This arm carries one motor of a folding quadcopter, at the rear right or front left; 600 a year. From its pivot, x toward the motor and seen from above, it turns anticlockwise by 117.5° on a 6 mm journal, in a 7.1 mm gap between washers that grip it out to about 32 mm. Fixed to the body, and given with the arm open, are a 5 mm stud at (16, 0) and a 6 mm stop at (-17.5, 5), which must end the swing both ways. A lever on the body carries a 3 mm lock pin, which stands at (29.5, 0) while the lever is shut. The pin enters the arm from above at the rear and from below at the front; as the lever opens, it tilts out toward the motor, to about x = 37, and frees the arm. The motor sits on top at x = 202.6, on four M4 screws on a 30 mm circle at 45°, and needs a 10 mm hole under its shaft. It lifts 40 N. Three 3 mm leads run along the top at the front and underneath at the rear, held by a clip on M2 screws at (38.5, ±7.75) and a bonded cover from x = 54 to 152, 12.5 mm wide. Low mass matters.

The gap sets the thickness at 7 mm, and the lift sets the rest. I mill 7075-T6 from below into a truss: a 0.8 mm top skin, 1 mm diagonals, and rails that taper from 5.4 to 2.2 mm as the moment falls. At x = 42 the moment is 40 x 161 = 6.4 N m, and the rails alone carry it at 73 MPa.

The root is a 13.3 mm radius disc round the journal. An arc slot lets the stud pass during the swing. A heel on the disc meets the stop when open, and the end of a notch meets it when folded. Pivot, stops and lock slot are cut in one set-up, so the pin finds its slot. That slot is 3.1 mm wide, with a funnel at its mouth.

Under the motor a cross 2 mm thick carries the screws, with 0.8 mm between. A slot before the motor takes the leads below on rear arms, and small lands in the truss give the cover something to bond to.

CAD program (build123d, mm):

```python
"""Mirrored arm."""

import math
from build123d import *

MOTOR_X, MOTOR_Y = 195, 180  # half of the motor rectangle
PIVOT_X, PIVOT_Y = 32.5, 59  # fold axes
ARM_L = math.hypot(MOTOR_X - PIVOT_X, MOTOR_Y - PIVOT_Y)
ARM_ANGLE = math.degrees(math.atan2(MOTOR_Y - PIVOT_Y, MOTOR_X - PIVOT_X))
FOLD = 117.5  # from open to folded
ARM_T = 7
POCKET_R = 2.2
SKIN, RIM, RIB = 0.8, 1.2, 1  # what the pockets leave
LEAD_IN = 0.4
M4_CLEAR = 4.5
SPACERS = [(21.5, 44.5), (-21.5, 44.5), (0, 70.5)]  # in the same plan as the fold axes; the outer two are the arms' stops, open and folded
SPACER_D = 6
EAR_R = 33
ROOT_R = 13.3
HEEL_R, HEEL_START = 18.4, 158  # the heel meets the spacer when the arm is open
JOURNAL_D = 6
STUD_S = 16
STUD_SLOT = 5.6
LOCK_S = 29.5
LOCK_SLOT = 3.1
LOCK_SWING = 7.5
LOCK_FUNNEL = 0.6
LOCK_END = LOCK_S - 0.6  # the slots run on past the pin, so that it never stops the lever
ARM_IN, ARM_OUT, ARM_NECK = -13.5, 11.5, 11.5
PAD = [(-36, ARM_NECK, 25), (-1, 26.5, 6), (8, 23.5, 2), (10.5, 21.5, 2), (19, 17.5, 1), (19.8, 13.5, 2), (27, 4, 1)]  # from the motor's axis
MOTOR_PCD, MOTOR_RELIEF = 30, 10  # the usual four M4 on a 30 mm circle, and room under the shaft
PAD_FLOOR, PAD_RIB = 2, 8  # under the motor's screws
TRUSS_S, TRUSS_BAYS, RAIL_W = (42, 152), 6, (5.4, 2.2)  # the underside's rails taper, and diagonals brace them
LEAD_SLOT_S, LEAD_SLOT = -37, (22, 10.5, 4)
CLIP_S = 38.5
CLIP_PITCH = 15.5
COVER_S = (54, 152)
COVER_LAND_T, COVER_LAND_W, COVER_LAND_L = 5.5, 2, (12, 6)  # lands in the truss, on which both ends of a rear arm's cover are bonded


def polar(r, angle):
    return r * math.cos(math.radians(angle)), r * math.sin(math.radians(angle))


def outline(corners):
    """A flat face through corners (x, y), or (x, y, radius) where one is rounded."""
    spots, runs = [Vector(c[0], c[1]) for c in corners], []
    for k, c in enumerate(corners):
        here, back, ahead = spots[k], (spots[k - 1] - spots[k]).normalized(), (spots[(k + 1) % len(spots)] - spots[k]).normalized()
        half = math.radians(back.get_angle(ahead)) / 2
        if len(c) > 2 and c[2]:
            run = c[2] / math.tan(half)
            runs.append((here + back * run, here + (back + ahead).normalized() * (c[2] / math.sin(half) - c[2]), here + ahead * run))
        else:
            runs.append((here,))
    edges = []
    for run, following in zip(runs, runs[1:] + runs[:1]):
        if len(run) > 1:
            edges.append(Edge.make_three_point_arc(*run))
        edges.append(Edge.make_line(run[-1], following[0]))
    face = Face(Wire(edges))
    return face if face.normal_at().Z > 0 else -face


def fan_shape(r0, r1, start, end):
    """A flat ring sector."""
    middle = (start + end) / 2
    return Face(Wire([Edge.make_line(polar(r0, start), polar(r1, start)), Edge.make_three_point_arc(polar(r1, start), polar(r1, middle), polar(r1, end)),
                      Edge.make_line(polar(r1, end), polar(r0, end)), Edge.make_three_point_arc(polar(r0, end), polar(r0, middle), polar(r0, start))]))


def strip(a, b, width):
    """A flat bar with round ends, from centre to centre."""
    with BuildSketch(mode=Mode.PRIVATE) as bar:
        with Locations(((a[0] + b[0]) / 2, (a[1] + b[1]) / 2)):
            SlotCenterToCenter(math.dist(a, b), width, rotation=math.degrees(math.atan2(b[1] - a[1], b[0] - a[0])))
    return bar.sketch.face()


def pockets(area, rim, lands, ribs):
    """What a cutter clears of an area, inside its rim and round lands (x, y, diameter) and ribs (from, to, width)."""
    kept = [strip(a, b, width + 2 * POCKET_R) for a, b, width in ribs]
    with BuildSketch(mode=Mode.PRIVATE) as centres:
        add(Face(area.outer_wire().offset_2d(-rim - POCKET_R)))
        for x, y, d in lands:
            with Locations((x, y)):
                Circle(d / 2 + POCKET_R, mode=Mode.SUBTRACT)
        add(kept, mode=Mode.SUBTRACT)
    return [Face(face.outer_wire().offset_2d(POCKET_R), [wire.offset_2d(-POCKET_R) for wire in face.inner_wires()]) for face in centres.faces() if face.area > 4]


def hollows(layers, thickness):
    """The solids that layers (faces, floor) take from a plate's underside."""
    return [Solid.extrude(face, (0, 0, thickness - floor)) for faces, floor in layers for face in faces]


def near(shapes, *points):
    """The vertex or edge nearest to each point."""
    return [shapes.sort_by_distance(Vector(*p))[0] for p in points]


STOP_R = math.hypot(SPACERS[0][0] - PIVOT_X, SPACERS[0][1] - PIVOT_Y)
STOP_AT = math.degrees(math.atan2(SPACERS[0][1] - PIVOT_Y, SPACERS[0][0] - PIVOT_X)) - ARM_ANGLE  # the spacer, seen from the open arm
STOP_ANGLE = STOP_AT + math.degrees(math.asin(SPACER_D / 2 / STOP_R)) + FOLD
MOTOR_HOLES = [polar(MOTOR_PCD / 2, 45 + 90 * k) for k in range(4)]
CLIP_HOLES = [(CLIP_S, t * CLIP_PITCH / 2) for t in (1, -1)]
ARM_PAD = [(ARM_L + s, t, r) for s, t, r in PAD]
LOCK_WAY = ((LOCK_END, 0), (LOCK_S + LOCK_SWING, 0))


def arm_edges(s):
    """The inner and the outer edge of the shank."""
    return ARM_IN - (ARM_NECK + ARM_IN) * (s - EAR_R) / (ARM_PAD[0][0] - EAR_R), ARM_OUT


def arm_pockets():
    """A truss under the shank, a hollow pad with a cross under the motor, a crescent round the pivot and a slot in the tongue."""
    (start, end), neck = TRUSS_S, ARM_PAD[0][0]
    rail = lambda s: RAIL_W[0] + (RAIL_W[1] - RAIL_W[0]) * min(1, (s - start) / (end - start))
    inside = lambda s, side: (s, arm_edges(s)[0] + rail(s) if side < 0 else arm_edges(s)[1] - rail(s))
    knots = [inside(start + (end - start) * k / TRUSS_BAYS, (-1) ** k) for k in range(TRUSS_BAYS + 1)]
    lands = [((s, t), (s + run, t), COVER_LAND_W) for s, run in zip(COVER_S, (COVER_LAND_L[0], -COVER_LAND_L[1])) for t in (COVER_LAND_T, -COVER_LAND_T)]
    shank = pockets(outline([inside(start, -1), inside(end, -1), inside(end, 1), inside(start, 1)]), 0, [], [(a, b, RIB) for a, b in zip(knots, knots[1:])] + lands)
    pad = outline([(end, -ARM_NECK)] + [(s, -t, r) for s, t, r in ARM_PAD] + ARM_PAD[::-1] + [(end, ARM_NECK)])
    rails = [((end, t), (neck + 6, 1.1 * t), 2 * RAIL_W[1]) for t in (ARM_NECK, -ARM_NECK)]
    cross = [((ARM_L, 0), (ARM_L + 2 * s, 2 * t), PAD_RIB) for s, t in MOTOR_HOLES]
    crescent = Face(Wire([Edge.make_three_point_arc(*[polar(8.4, a) for a in (45, 150, 255)])]).offset_2d(POCKET_R + 0.8))
    tongue = strip((STUD_S + 7.5, 6.3), (EAR_R, 6.3), 2 * POCKET_R + 0.8)
    return [(pockets(pad, RIM, [], rails), PAD_FLOOR), (shank + pockets(pad, RIM, [], rails + cross) + [crescent, tongue], SKIN)]


def make_arm():
    """Rear left and front right, its smooth face up."""
    slot_in, slot_out = STUD_S - STUD_SLOT / 2, STUD_S + STUD_SLOT / 2
    notch_r, cavities = STOP_R + SPACER_D, hollows(arm_pockets(), ARM_T)
    with BuildPart() as arm:
        with BuildSketch() as plan:
            add(outline([(0, ARM_IN), (EAR_R, ARM_IN)] + [(s, -t, r) for s, t, r in ARM_PAD] + ARM_PAD[::-1] + [(0, ARM_OUT)]))
            add(fan_shape(slot_in, slot_out, 0, 120), mode=Mode.SUBTRACT)  # the stud's arc
            add(fan_shape(ROOT_R, notch_r, -120, STOP_ANGLE), mode=Mode.SUBTRACT)  # its end meets the spacer when folded
            Circle(ROOT_R)
            with Locations((STUD_S, 0)):
                Circle(STUD_SLOT / 2, mode=Mode.SUBTRACT)
            heel_end = 360 + STOP_ANGLE - FOLD - 2 * (STOP_ANGLE - FOLD - STOP_AT)
            add(fan_shape(ROOT_R - 1, HEEL_R, HEEL_START, heel_end))
            fillet(near(plan.vertices(), polar(ROOT_R, STOP_ANGLE)), SPACER_D / 2)
            fillet(near(plan.vertices(), polar(ROOT_R, HEEL_START), polar(ROOT_R, heel_end)), 2)
            fillet(near(plan.vertices(), (math.sqrt(slot_out ** 2 - ARM_OUT ** 2), ARM_OUT), polar(HEEL_R, HEEL_START)), 1)
            add(strip(*LOCK_WAY, LOCK_SLOT), mode=Mode.SUBTRACT)
            with Locations((ARM_L + LEAD_SLOT_S, 0)):
                RectangleRounded(*LEAD_SLOT, mode=Mode.SUBTRACT)
            Circle(JOURNAL_D / 2, mode=Mode.SUBTRACT)
            with Locations(*CLIP_HOLES):
                Circle(1, mode=Mode.SUBTRACT)  # tapped M2
            with Locations((ARM_L, 0)):
                Circle(MOTOR_RELIEF / 2, mode=Mode.SUBTRACT)
                with Locations(*MOTOR_HOLES):
                    Circle(M4_CLEAR / 2, mode=Mode.SUBTRACT)
        extrude(amount=ARM_T)
        faces = arm.faces().filter_by(Plane.XY)
        chamfer([edge for face in faces for edge in near(face.inner_wires(), (LOCK_S, 0, face.center().Z))[0].edges()], LOCK_FUNNEL)
        chamfer(near(arm.edges().filter_by(GeomType.CIRCLE), (0, 0, 0), (0, 0, ARM_T)), LEAD_IN)
        add(cavities, mode=Mode.SUBTRACT)
    return arm.part


arm = make_arm()
with BuildPart() as other:
    add(mirror(arm, Plane.XZ, mode=Mode.PRIVATE))

result = other.part
```
